For the end of a 24 mm motor shaft we need the fastener that holds a pulley endwise, while a key carries the torque. The shaft has an M8 thread, 19 mm deep, whose countersunk mouth uses up the first 2.6 mm. A hardened washer, 3 mm thick with an 8.4 mm hole, lies between. The fastener should clamp with up to 16 kN, be tightened from the front with an ordinary key, and stand no more than 15 mm out of the washer. It turns at 4000 rpm, so it must be round and balanced. 5,000 a year.

A clamp of 16 kN is what an M8 of class 8.8 gives. I head it from 23MnB4 wire in two blows, roll the thread, then harden and zinc plate it.

The shank is 18 mm. Less the washer and the countersink, about 12 mm of thread engages, one and a half diameters, and the tip stays 4 mm clear of the bottom.

A collar of 13 x 5 mm bears on the washer well outside its hole. An 11 mm round stub continues to 11 mm, inside the 15 mm allowed, and holds a hexagon socket 5 mm across and 4 mm deep. Everything outside is round, so it adds no imbalance. Full clamp takes about 0.2 × 8 × 16 = 26 Nm, which is near the limit for a 5 mm key, and the tightening torque must be set with that in mind.

CAD program (OpenSCAD, mm):

```openscad
/* End screw. M8 collar screw that holds a pulley or coupling endwise on the shaft; the key carries the torque. */

$fn = 96;

LEAD_IN = 0.5;
SHAFT_TAP = 8;
STUB_COLLAR_D = 13;
STUB_COLLAR_L = 5;
STUB_D = 11;
STUB_L = 11;
STUB_SHANK = 18;
STUB_SOCKET = 5;  // across flats
STUB_SOCKET_DEPTH = 4;

eps = 0.01;

STUB_CONTOUR = [
    [SHAFT_TAP / 2 - 0.8, -STUB_SHANK],
    [SHAFT_TAP / 2, 0.8 - STUB_SHANK],
    [SHAFT_TAP / 2, 0],
    [STUB_COLLAR_D / 2, 0],
    [STUB_COLLAR_D / 2, STUB_COLLAR_L - 1],
    [STUB_D / 2, STUB_COLLAR_L],
    [STUB_D / 2, STUB_L - LEAD_IN],
    [STUB_D / 2 - LEAD_IN, STUB_L]
];

module hex_socket(across_flats, depth) {
    translate([0, 0, -depth])
        cylinder(d = across_flats / cos(30), h = depth + eps, $fn = 6);
}

module screw() {
    difference() {
        rotate_extrude()
            polygon(concat([[0, -STUB_SHANK]], STUB_CONTOUR, [[0, STUB_L]]));
        translate([0, 0, STUB_L])
            hex_socket(STUB_SOCKET, STUB_SOCKET_DEPTH);
    }
}

screw();
```
